A robot's tongue is thrown out by a two-part arm. A pair of these links forms the first part and carries the servo that aims the second. Two a year, one drawing for both sides.

Datum: drive axis, x along the arm; sideways from the arm's middle plane.
- One link sits on the drive servo's horn: pilot 6.9 mm, four M2 on a 15 mm circle, face 18.5 mm from the middle. The other runs on a 6.96 mm hub shank in the matching plane.
- The aim servo's axis is at x = 80 and its body points back toward the drive. Its side faces are 14.5 mm from the middle, with M2 threads at x = 53, 12 mm either side of the centre line.
- Brass spacers with a 4.03 mm shank bridge that gap.
- A blow of 7 N up or down may land 134 mm beyond the aim axis.

The aim servo's case is stiff enough to be part of the arm. So the link ends at x = 57, just past the servo's rear screws, and the case spans the remaining 23 mm to its own axis.

It is a flat 1.5 mm plate, laser cut. The hub bore is reamed to 7 mm and the spacer seats to 4 mm, where the 4.03 mm shanks press in. Flat work needs no bending grade, so I take 7075-T6, which holds a press fit and a running bore better.

The outline is a round eye at the horn, a waist about 18 mm high, and a head 32 mm high that leaves 4 mm of height beyond each spacer's centre. At the waist a 7 N blow gives 7 x 174 = 1.2 N m. Even one link alone sees only some 17 MPa beside its 9 mm slot. The horn screws carry torque, so their holes are a close 2.2 mm.

The part in CadQuery (millimetres):

```python
"""Tongue link. From the drive servo's horn or idler to the tail of the aim servo.

The origin is on the drive axis; z = 0 is the link's inner face, 18.5 mm from the arm's middle plane, and z points outward.
"""

from math import cos, radians, sin
import cadquery as cq

THIN = 1.5
M2_CLOSE = 2.2
HORN_PCD = 15
SIDE_HOLES = [(x, y) for x in (14, 27) for y in (-12, 12)]
HORN_HOLES = [(HORN_PCD / 2 * cos(radians(a)), HORN_PCD / 2 * sin(radians(a))) for a in (45, 135, 225, 315)]
HUB_BORE = 7
SPACER_SEAT = 4
HORN_EYE_R = 11
TONGUE_LINK = 80
AIM_HOLES = SIDE_HOLES[2:]  # the pair at the servo's tail


def outline(*points):
    """A polygonal plate; a point's third number rounds that corner."""
    plate = cq.Workplane("XY").polyline([p[:2] for p in points]).close().extrude(THIN)
    for x, y, r in (p for p in points if len(p) == 3):
        plate = plate.edges(cq.selectors.NearestToPointSelector((x, y, THIN / 2))).fillet(r)
    return plate


at, half = TONGUE_LINK - AIM_HOLES[1][0], AIM_HOLES[1][1] + 4
side = [(-HORN_EYE_R - 1, HORN_EYE_R + 1.5, 11.5), (at - 13, 9, 12), (at - 3, half, 3), (at + 4, half, 3)]
link = (
    outline(*side, *[(x, -y, r) for x, y, r in reversed(side)])
    .faces(">Z").workplane(origin=(0, 0, THIN))
    # A link's end at a servo: the bore takes the horn's pilot or an idler hub.
    .hole(HUB_BORE)
    .pushPoints(HORN_HOLES).hole(M2_CLOSE)
    .pushPoints([(at, y) for _, y in AIM_HOLES]).hole(SPACER_SEAT)
    .pushPoints([(19, 0)]).hole(11)
    .pushPoints([(41, 0)]).slot2D(20, 9).cutBlind(-THIN)
)

result = link
```
